A connector box behind a robot's base has a floor, a front and a back bent from one strip of 5 mm steel. Its two open ends must each be closed by one of these parts, 600 a year. Measured from the front wall's outer face and the floor's underside, the strip is 139 mm deep and 146 mm high, with outer bend radii of 10 mm. The front wall is bolted flat to the base, and a sealed connector plate lies flat on the back wall, over the strip's full width of 262 mm. A sheet-metal hood, 2 mm thick, slips over the box from above. It is held to each end by four M6 screws, 38 and 98 mm back and 24 and 132 mm up, and it comes off for service. Cables and a circuit board fill the inside, so there is no reaching behind the screws. The box must keep out dust and spray.

A flat plate closes the end. It follows the strip's outline, with the same 10 mm corners at the bottom, so a weld can run along the floor and both walls. It runs inside and without a break, since a bead outside would hold the box off the base and the connector plate off its seat.

The thickness comes from the hood's screws. Nobody can hold a nut inside, so the threads are in the plate itself. At 6 mm it gives an M6 thread six turns, and the screws, 8 mm long under a 2 mm hood, use them all. A much thinner sheet would need welded nuts.

The plate is laser cut from S235, which welds well to the strip, and tapped. It needs no bend. The thread holes pass right through, so the screws are set with sealant to keep spray out. The plate has no left or right hand, since the holes are tapped through and it can be turned over. It does have a front and a back: the holes lie 38 mm from the front edge and 41 mm from the back one, and the outline doesn't show which is which. Welded back to front, its threads would miss the hood's holes by 3 mm, so the welding jig holds it by pins in two of the holes, with a stop across the front wall and the plate's front edge. The pins alone would take the plate either way round; with the stop, one that is back to front is 3 mm too long ahead of the pins and doesn't go on.

The model, in CadQuery:

```python
"""Box side, drawn flat. x points to the front and y up; the front wall's outer face is at x = -275 and the floor's underside at y = 22."""

import cadquery as cq

DUCT_X = -275

BOX_T = 5
BOX_BACK = -414
BOX_FLOOR = 22
BOX_TOP = 168
SIDE_T = 6
BOX_SIDE = [(DUCT_X, BOX_TOP), (DUCT_X, BOX_FLOOR), (BOX_BACK, BOX_FLOOR), (BOX_BACK, BOX_TOP)]
HOOD_SCREWS = [(x, z) for x in (-313, -373) for z in (46, 154)]
SIDE_THREADS = 6  # M6, right through

side = (
    cq.Workplane("XY")
    .polyline(BOX_SIDE)
    .close()
    .extrude(SIDE_T)
    .edges("|Z")
    .edges("<Y")
    .fillet(2 * BOX_T)
    .faces(">Z")
    .workplane(origin=(0, 0, 0))
    .pushPoints(HOOD_SCREWS)
    .hole(SIDE_THREADS)
)

result = side
```
